- Drives the first axis of a robot arm from a servo motor that stands shaft down; 300 a year.
- All heights are from the motor's flange face, along the shaft.
- Shaft: 35 mm, from a shoulder at 4 mm to its end at 79 mm, with a 10 × 8 × 63 key from 10 to 73 mm and an M10 thread in the end.
- Mating gear: 78 teeth, module 2.5, 20° pressure angle, each tooth 0.1 mm thin, face from 100 to 120 mm, its axis 130 mm from the shaft's.
- The pinion goes in with the motor, through a 72 mm bore.
- Torque 28 N m rated and 84 N m at peak, both ways, at up to 1,500 rpm.
- It runs in grease. Play in the mesh shows at the tool, so keep it small.

A centre distance of 130 mm at module 2.5 leaves 26 teeth. The tips are then 70 mm across and pass the 72 mm bore with 1 mm all round.

The gear lies beyond the shaft's end, so the pinion is a long sleeve: a 56 mm hub from 4 to 98 mm, then teeth to 122 mm. They overlap the gear's face by 2 mm at each end, so height errors cost no contact. The hub is smaller than the 58.75 mm root circle, which lets the hob run out freely. A 45 mm counterbore, 16 mm deep, takes the washer and head of a long M10 screw into the shaft.

At peak the teeth carry 84 / 0.0325 = 2,580 N. Over 20 mm of face, with a form factor of about 2.8, that is 2,580 / (20 × 2.5) × 2.8 = 145 MPa at the root. Reversing load and wear call for 16MnCr5, case hardened after turning, broaching and hobbing. The bore is then ground to H6, so that the teeth run true. Each tooth is 0.1 mm thin for backlash; with the gear's, equally thin, that leaves 0.2 mm of play at the pitch circle.

CAD program (CadQuery, mm):

```python
"""Axis 1 pinion."""

from math import acos, cos, degrees, pi, radians, sin, tan
import cadquery as cq

LEAD = 0.5  # lead-in chamfer of seats and spigots
KEYS = {16: (5, 5, 3), 19: (6, 6, 3.5), 22: (6, 6, 3.5), 35: (10, 8, 5)}  # DIN 6885 by shaft: wide, high, sunk
PEDESTAL_TOP = 400
ADAPTER_THICK = 20
MODULE = 2.5
PINION_TEETH = 26
BACKLASH = 0.1
GEAR_UNDER = 300
GEAR_WIDE = 20

SHOULDER = 4  # of a motor's shaft, beyond the flange
SHAFT = 35


def polar(r, angle):
    return r * cos(radians(angle)), r * sin(radians(angle))


PINION_LONG = PEDESTAL_TOP + ADAPTER_THICK - GEAR_UNDER + 2  # from the motor's face
PINION_WIDE, PINION_FLOOR = GEAR_WIDE + 4, PINION_LONG - 16
PINION_TIP = MODULE * (PINION_TEETH / 2 + 1)
PINION_PROFILE = [
    (17.5, SHOULDER + LEAD),
    (17.5 + LEAD, SHOULDER),
    (28 - 1, SHOULDER),
    (28, SHOULDER + 1),
    (28, PINION_LONG - PINION_WIDE),
    (PINION_TIP, PINION_LONG - PINION_WIDE),
    (PINION_TIP, PINION_LONG - 1),
    (PINION_TIP - 1, PINION_LONG),
    (22.5, PINION_LONG),
    (22.5, PINION_FLOOR),
    (17.5, PINION_FLOOR),
]


def keyway_top(shaft_d):
    """From the axis to the floor of a hub's keyway, DIN 6885."""
    _, high, sunk = KEYS[shaft_d]
    return shaft_d / 2 + high - sunk + 0.3


def involute(teeth, module, radius):
    """Half of a tooth's angle at that radius, for a pressure angle of 20 degrees."""
    pitch = module * teeth / 2
    roll = acos(min(pitch * cos(radians(20)) / radius, 1))
    return degrees((pi * module / 2 - BACKLASH) / (2 * pitch) + tan(radians(20)) - radians(20) - tan(roll) + roll)


def spur_teeth(teeth, z0, z1):
    root, tip = MODULE * (teeth / 2 - 1.25), MODULE * (teeth / 2 + 1) + 0.2
    radii = [root + (tip - root) * k / 6 for k in range(7)]
    flank = [(r, involute(teeth, MODULE, r)) for r in radii]
    wheel = cq.Workplane("XY", origin=(0, 0, z0)).moveTo(*polar(root, -flank[0][1]))
    for k in range(teeth):
        middle = 360 * k / teeth
        up, down = ([polar(r, middle + s * half) for r, half in flank] for s in (-1, 1))
        wheel = (
            wheel.spline(up[1:], includeCurrent=True)
            .lineTo(*down[-1])
            .spline(down[-2::-1], includeCurrent=True)
        )
        if k < teeth - 1:
            wheel = wheel.lineTo(*polar(root, middle + 360 / teeth - flank[0][1]))
    return wheel.close().extrude(z1 - z0)


low, high = SHOULDER, PINION_LONG
keyway = (
    cq.Workplane("XY", origin=(0, 0, low))
    .box(keyway_top(SHAFT), KEYS[SHAFT][0], high - low, centered=(False, True, False))
)

result = (
    cq.Workplane("XZ")
    .polyline(PINION_PROFILE)
    .close()
    .revolve(360, (0, 0), (0, 1))
    .intersect(spur_teeth(PINION_TEETH, low - 1, high + 1))
    .cut(keyway)
)
```
